This link joins a robot's shoulder to its elbow; 300 a year, in coolant mist.

Datum: shoulder axis at its gear unit's output face; z to the elbow, x forward, y outward. Shoulder output: Ø250, M12 threads in three groups about 90°, 210° and 330° (each 5 on R108 at 12°, 3 on R86 at 15°, 1 on R64), Ø8 pin at z −108. Elbow output, z 860, same plane: Ø200, groups of 4 on R86 at 16° and 2 on R63 at 22°, pin at z 774. Both are greased and open Ø34 in the middle. Peak torques: 12,000 and 6,100 Nm.

A Ø58 conduit runs inside at y 65 in two clamps (112 × 30, M8 at x ±45, base 40 mm outward), entering and leaving outward. A 60 × 80 stop block (M12 at 34 × 54, Ø20 pin) sits at x −25, z 258, y −6: 47 kN along x. Elbow stops push 34 kN along x at z 678, y −80. These are the drives' peaks; at either place a buffer that catches a moving arm pushes about 85 kN. Some 350 kg hangs beyond the elbow at y −210. The mastering gauge needs Ø6 seats at x 0, z 183 and 678, in line with the neighbours'. A plastic liner in each conduit opening takes two M6, 84 mm apart.

The 350 kg hanging about 280 mm to one side of the arm's middle twists it, so stiffness sets the section. A closed box would be best, but the conduit and its clamps must go in. I make a ductile iron sand casting, about 290 mm wide and 144 deep at its fullest, with 15 mm walls. It is closed on the inner side at both ends and open for 302 mm in the middle, where crossed ribs 12 mm thick resist the twist. The conduit passes through two openings in the outer face. The clamp nearer the elbow has its screws at z 570, where it clears a rib by 3.7 mm; at 564 it would clear by only 0.1, less than a sand casting holds.

Friction carries the joint torques. At the shoulder 27 M12, at 43 kN each and a friction of 0.15, hold 16.7 kNm against 12. At the elbow 18 hold 9.1 against 6.1. The plates under their heads are 35 and 25 mm thick. Pressed caps close the middle of both hubs and keep the grease in.

The elbow's stop lug is cast on, 44 × 68 mm at its root. On a plate 18 mm thick, as elsewhere on the inner side, a buffer's 85 kN would bring the lug to 294 MPa, and half of 85 kN × 85 mm, over a length of 138 mm, would bend the plate to about 485. That would not hold, for common ductile iron yields at 250 to 320. So under the lug the plate is 20 mm thicker on its inner side, from wall to wall between z 608 and 725; there it ends 6 mm short of the screw heads of the elbow's gear unit. In the lug 34 kN × 56 mm gives about 87 MPa, and a buffer's 85 kN gives 217; in the plate, half of 85 kN × 75 mm over 117 mm gives about 113. The liner's two screws in this plate have blind holes, drilled through the conduit's opening. Under the stop block, half of 85 kN × 52 mm over 163 mm gives about 250 MPa, so the iron is EN-GJS-500-7, which yields at 320.

The part in CadQuery (millimetres):

```python
"""Upper arm, cast in EN-GJS-500-7. The origin is on the shoulder axis, 210 mm inward of the brief's datum, and y points inward: the brief's y is -y - 210 here."""

import math
import cadquery as cq

ARM_LENGTH = 860
DRAFT, LEAD = 1.5, 1  # draft of castings, lead-in of seats
FIT = 0.02  # clearance of a pilot, off its radius
TIGHT = 0.03
PITCH = {4: 0.7, 5: 0.8, 6: 1, 8: 1.25, 10: 1.5, 12: 1.75, 16: 2}
CLEAR = {4: 4.5, 5: 5.5, 6: 6.6, 8: 9, 10: 11, 12: 13.5, 16: 17.5}
SPOT = {4: 8, 5: 10, 6: 11, 8: 15, 10: 18, 12: 20, 16: 26}
DOWELS = {6: 16, 8: 20, 20: 30}  # ISO 2338 by diameter: length
GAUGE_SEAT = (6, 8)  # each axis has a seat for the mastering gauge on both its links, in line at the calibration pose
DRILL_POINT = 140
RED2 = (125, 210)  # reducers: carrier, out
RED3 = (100, 210)
BUFFER_D = 60
STUD = 18
BLOCK = (80, 60, 74)
BLOCK_HOLES = (27, 17)
SHEAR_DOWEL = 20
RIM_CIRCLE = 183
STOP_R2 = 258
BLOCK_2_X = -25
CLAMP_RISE = 40
CLAMP_HOLES = 45
ARM_INNER, ARM_WALL, ARM_PAD, SHELF_Y = -206, 15, -204, -224
ARM_ROWS = [(0, -137, 137, -268, 8), (40, -138, 143, -277, 10), (90, -138, 150, -310, 16), (140, -137, 154, -341, 26), (190, -136, 154, -350, 34),
            (300, -133, 148, -350, 36), (600, -126, 133, -350, 36), (670, -124, 129, -343, 34), (720, -122, 126, -310, 24), (770, -119, 122, -262, 14),
            (820, -115, 116, -243, 9), (860, -112, 112, -240, 8)]


class Hub:
    def __init__(self, z, rim, recess, face, floor, boss, rows, eyes):
        self.z, self.rim, self.recess = z, rim, recess
        self.face, self.floor, self.boss = face, floor, boss
        self.rows, self.eyes = rows, eyes  # rows: radius, screws in each of three groups, their step


HUB2 = Hub(0, 141, 124, -272, -245, -258, ((108, 5, 12), (86, 3, 15), (64, 1, 0)), (-22, -90, -158))
HUB3 = Hub(ARM_LENGTH, 116, 101, -248, -235, -246, ((86, 4, 16), (63, 2, 22)), (-30, 90, -150))
OPENING_HALF, OPENINGS, SHELVES = 66, (206, 688), (304, 606)
RIB, ARM_CLAMPS, ARM_CONDUIT_Y = 12, (330, 570), -275
GUARD_HOLES = 42
CAP_D, CAP_DEEP, CAP_BOSS_R, HUB_HOLE, EYE_R = 47, 7, 33, 36, 12
STOP_R3, ARM_LUG_Y, ARM_LUG_BACK, ARM_LUG_FRONT = 182, -98, -34, 10
LUG_BUFFER = (-130, ARM_LENGTH - STOP_R3)  # y and z of the buffer on the arm's lug
LUG_PLATE, LUG_PLATE_Y = (-120, 124, 608, 725), -186  # the thicker plate under the lug: its ends in x and in z; its inner face


def polar(radius, angle, centre=(0, 0)):
    return centre[0] + radius * math.cos(math.radians(angle)), centre[1] + radius * math.sin(math.radians(angle))


def fans(radius, count, step, middles, centre=(0, 0)):
    """Groups of evenly spaced points, one about each of the middle angles."""
    return [polar(radius, middle + step * (k - (count - 1) / 2), centre) for middle in middles for k in range(count)]


def outline(*points):
    """A polygon; a third number rounds that corner."""
    wire = cq.Wire.makePolygon([cq.Vector(p[0], p[1], 0) for p in points], close=True)
    for u, v, radius in (p for p in points if len(p) > 2):
        corner = min(wire.Vertices(), key=lambda vertex: math.hypot(vertex.X - u, vertex.Y - v))
        wire = wire.fillet2D(radius, [corner])
    return wire


def drum(z, *profile):
    """A profile of (radius, y, corner radius) revolved about the axis of a hub."""
    return cq.Workplane(obj=outline(*profile)).toPending().revolve(360, (0, 0), (0, 1)).translate((0, 0, z))


def even(rows, count):
    """Rows at even steps, on curves that pass through the given ones and never overshoot them."""
    rates = [[(v - u) / (b[0] - a[0]) for u, v in zip(a, b)] for a, b in zip(rows, rows[1:])]
    slopes = [rates[0], *([2 * p * q / (p + q) if p * q > 0 else 0 for p, q in zip(a, b)] for a, b in zip(rates, rates[1:])), rates[-1]]
    spaced = []
    for i in range(count):
        s = rows[0][0] + (rows[-1][0] - rows[0][0]) * i / (count - 1)
        k = max(j for j in range(len(rows) - 1) if rows[j][0] <= s)
        h = rows[k + 1][0] - rows[k][0]
        t = (s - rows[k][0]) / h
        spaced.append([(1 + 2 * t) * (1 - t) ** 2 * a + t * (1 - t) ** 2 * h * p + t * t * (3 - 2 * t) * b + t * t * (t - 1) * h * q
                       for a, b, p, q in zip(rows[k], rows[k + 1], slopes[k], slopes[k + 1])])
    return spaced


def drilled(d, depth):
    """A blind hole down from z = 0, with its drill point."""
    r = d / 2
    tip = depth + r / math.tan(math.radians(DRILL_POINT / 2))
    return cq.Workplane("XZ").polyline([(0, 1), (0, -tip), (r, -depth), (r, 1)]).close().revolve(360, (0, 0), (0, 1))


def tapped(size, thread, spot=0, above=0):
    """A blind tapped hole down from z = 0; spot and above: the diameter and height of its spot face."""
    core = round(size - PITCH[size] + 0.001, 1)
    hole = drilled(core, thread + math.ceil(2 * PITCH[size]))
    hole = hole.union(cq.Workplane(origin=(0, 0, -thread)).circle(size / 2).extrude(thread + 1))
    if spot:
        hole = hole.union(cq.Workplane().circle(spot / 2).extrude(above))
    return hole


def machine(body, plane, origin, points, tool):
    """Cuts a tool into the body at points of a plane."""
    shape = tool.val()
    return body.copyWorkplane(cq.Workplane(plane, origin=origin)).pushPoints(points).cutEach(lambda loc: shape.moved(loc), True)


CARRIER_DOWEL = {2: (0, -108), 3: (0, -86)}


def hub_ring(hub, z=0):
    return [p for radius, count, step in hub.rows for p in fans(radius, count, step, (90, 210, 330), (0, z))]


def arm_body(wall=0):
    """The upper arm between its hubs; with a wall, the channel inside it."""
    sections = []
    for z, rear, front, outer, radius in even(ARM_ROWS, 23)[bool(wall):23 - bool(wall)]:
        inner = ARM_INNER + 20 * bool(wall)
        lean, corner = math.tan(math.radians(DRAFT)) * (inner - outer), max(radius - wall, 5)
        section = outline((rear + wall, inner), (rear + wall + lean, outer + wall, corner), (front - wall - lean, outer + wall, corner), (front - wall, inner))
        sections.append(section.moved(cq.Location((0, 0, z))))
    return cq.Workplane(obj=cq.Solid.makeLoft(sections))


def arm_room():
    """The channel, less the hubs, the shelves at its ends, its crossed ribs and the bosses of the clamps."""
    low, high = SHELVES
    room = arm_body(ARM_WALL)
    for hub in (HUB2, HUB3):
        room = room.cut(cq.Workplane("XZ", origin=(0, -170, hub.z)).circle(hub.rim - 2).extrude(190))
    for start, end in ((0, low), (high, ARM_LENGTH)):
        room = room.cut(cq.Workplane(origin=(0, SHELF_Y, start)).box(340, -170 - SHELF_Y, end - start, centered=(True, False, False)))

    run, rise = 140 + 128, high - low + 60
    ribs = cq.Workplane()
    for s in (1, -1):
        ribs = ribs.union(
            cq.Workplane("XZ", origin=(s * 6, ARM_INNER - 6, (low + high) / 2))
            .slot2D(math.hypot(run, rise) + RIB, RIB, math.degrees(math.atan2(rise, -s * run)))
            .extrude(ARM_INNER - 6 + 345)
        )
    passage = (
        cq.Workplane(origin=(0, ARM_CONDUIT_Y - 38, low - 40))
        .box(88, -180 - ARM_CONDUIT_Y + 38, high - low + 80, centered=(True, False, False))
        .edges("|Z").fillet(30)
    )
    bosses = (
        cq.Workplane("ZX", origin=(0, -344, 0))
        .pushPoints([(z, x) for x, z in arm_clamp_holes()]).circle(14)
        .extrude(ARM_CONDUIT_Y - CLAMP_RISE + 2 + 344, taper=2)
    )
    return room.cut(ribs.cut(passage)).cut(bosses)


def arm_clamp_holes():
    return [(s * CLAMP_HOLES, z) for z in ARM_CLAMPS for s in (1, -1)]


def arm_opening(z, hub):
    """The conduit's way through the outer face; it stops short of the boss of the hub cap."""
    end = hub.z + math.copysign(60, z - hub.z)
    start = hub.floor - 3
    boss = cq.Workplane("XZ", origin=(0, start, hub.z)).circle(CAP_BOSS_R + 6).extrude(start + 370)
    return (
        cq.Workplane("XZ", origin=(0, start, (z + end) / 2))
        .slot2D(abs(z - end) + 2 * OPENING_HALF, 2 * OPENING_HALF, 90)
        .extrude(start + 370)
        .cut(boss)
    )


def arm_eyes(hub):
    return [polar(hub.rim - 9, angle, (0, hub.z)) for angle in hub.eyes]


# The outside of the casting
arm = arm_body()
for hub in (HUB2, HUB3):
    arm = arm.union(drum(hub.z, (0, ARM_INNER), (hub.rim, ARM_INNER), (hub.rim - 2, hub.face, 7), (0, hub.face)))
    arm = arm.cut(drum(hub.z, (0, hub.boss), (CAP_BOSS_R - 2, hub.boss, 3), (CAP_BOSS_R, hub.floor - 2, 3), (hub.recess - 2, hub.floor - 2, 4),
                       (hub.recess, hub.face - 8), (hub.recess + 14, -370), (0, -370)))
    arm = arm.union(
        cq.Workplane("XZ", origin=(0, ARM_INNER, 0))
        .pushPoints(arm_eyes(hub)).circle(EYE_R)
        .extrude(ARM_INNER - hub.face + 4, taper=1.5)
        .faces("<Y").edges().fillet(2)
    )

stop_pad = (
    cq.Workplane("ZX", origin=(BLOCK_2_X, ARM_INNER, STOP_R2))
    .sketch().rect(BLOCK[0] + 4, BLOCK[1] + 4).vertices().fillet(5).finalize()
    .extrude(ARM_PAD - ARM_INNER, taper=3)
)
x0, x1, z0, z1 = LUG_PLATE
lug_plate = (
    cq.Workplane(origin=(x0, ARM_INNER, z0))
    .box(x1 - x0, LUG_PLATE_Y - ARM_INNER, z1 - z0, centered=False)
    .edges("|Y").fillet(8)
    .faces(">Y").edges().fillet(4)
)
lug = (
    cq.Workplane(origin=(ARM_LUG_BACK, ARM_INNER, LUG_BUFFER[1] - BUFFER_D / 2 - 6))
    .box(ARM_LUG_FRONT - ARM_LUG_BACK, ARM_LUG_Y - ARM_INNER, BUFFER_D + 8, centered=False)
    .edges("|Y or >Y").fillet(4)
)
arm = arm.union(stop_pad).union(lug_plate).union(lug)

# The channel and its openings
arm = arm.cut(arm_room())
for z, hub in zip(OPENINGS, (HUB2, HUB3)):
    arm = arm.cut(arm_opening(z, hub))

# The seats and holes of the hubs
for hub, (carrier, out), (x, z) in ((HUB2, RED2, CARRIER_DOWEL[2]), (HUB3, RED3, CARRIER_DOWEL[3])):
    # carrier recess, middle hole and cap seat
    arm = arm.cut(drum(hub.z, (0, ARM_INNER), (carrier + LEAD, ARM_INNER), (carrier, ARM_INNER - LEAD), (carrier, -out),
                       (HUB_HOLE / 2, -out), (HUB_HOLE / 2, hub.boss + CAP_DEEP), (CAP_D / 2, hub.boss + CAP_DEEP),
                       (CAP_D / 2, hub.boss + LEAD), (CAP_D / 2 + LEAD, hub.boss), (0, hub.boss)))
    # carrier screws
    arm = (
        arm.copyWorkplane(cq.Workplane("XZ", origin=(0, hub.floor - 4, 0)))
        .pushPoints(hub_ring(hub, hub.z))
        .cboreHole(CLEAR[12], SPOT[12], 4, ARM_INNER - hub.floor + 5)
    )
    # dowel hole
    arm = machine(arm, "ZX", (0, -out, 0), [(hub.z + z, x)], drilled(8 + FIT, DOWELS[8] / 2 + 2))
    # holes for a user's fittings
    arm = machine(arm, "XZ", (0, hub.face - 4, 0), arm_eyes(hub), tapped(8, 14, spot=18, above=6))

# stop block screws and their dowel
block_face = cq.Workplane("ZX", origin=(BLOCK_2_X, ARM_PAD, STOP_R2))
arm = arm.copyWorkplane(block_face).rarray(2 * BLOCK_HOLES[0], 2 * BLOCK_HOLES[1], 2, 2).hole(12, ARM_PAD - SHELF_Y + 1)
arm = arm.copyWorkplane(block_face).pushPoints([(0, 0)]).hole(SHEAR_DOWEL - TIGHT, ARM_PAD - SHELF_Y + 1)

# gauge seats
arm = machine(arm, "ZX", (0, ARM_INNER, 0), [(RIM_CIRCLE, 0)], drilled(*GAUGE_SEAT))
arm = machine(arm, "ZX", (0, ARM_LUG_Y, 0), [(LUG_BUFFER[1], 0)], drilled(*GAUGE_SEAT))

# buffer stud
arm = machine(arm, "ZY", (ARM_LUG_BACK, 0, 0), [(LUG_BUFFER[1], LUG_BUFFER[0])], tapped(10, STUD + 2))

# guard screws
arm = (
    arm.copyWorkplane(cq.Workplane("ZX", origin=(0, ARM_INNER, 0)))
    .pushPoints([(OPENINGS[0], s * GUARD_HOLES) for s in (1, -1)])
    .hole(6, ARM_INNER - SHELF_Y + 1)
)
arm = machine(arm, "XZ", (0, SHELF_Y, 0), [(s * GUARD_HOLES, OPENINGS[1]) for s in (1, -1)], tapped(6, 16))  # blind, in the thicker plate

# clamp screws
arm = machine(arm, "ZX", (0, ARM_CONDUIT_Y - CLAMP_RISE, 0), [(z, x) for x, z in arm_clamp_holes()], tapped(8, 18, spot=30, above=3))

result = arm
```
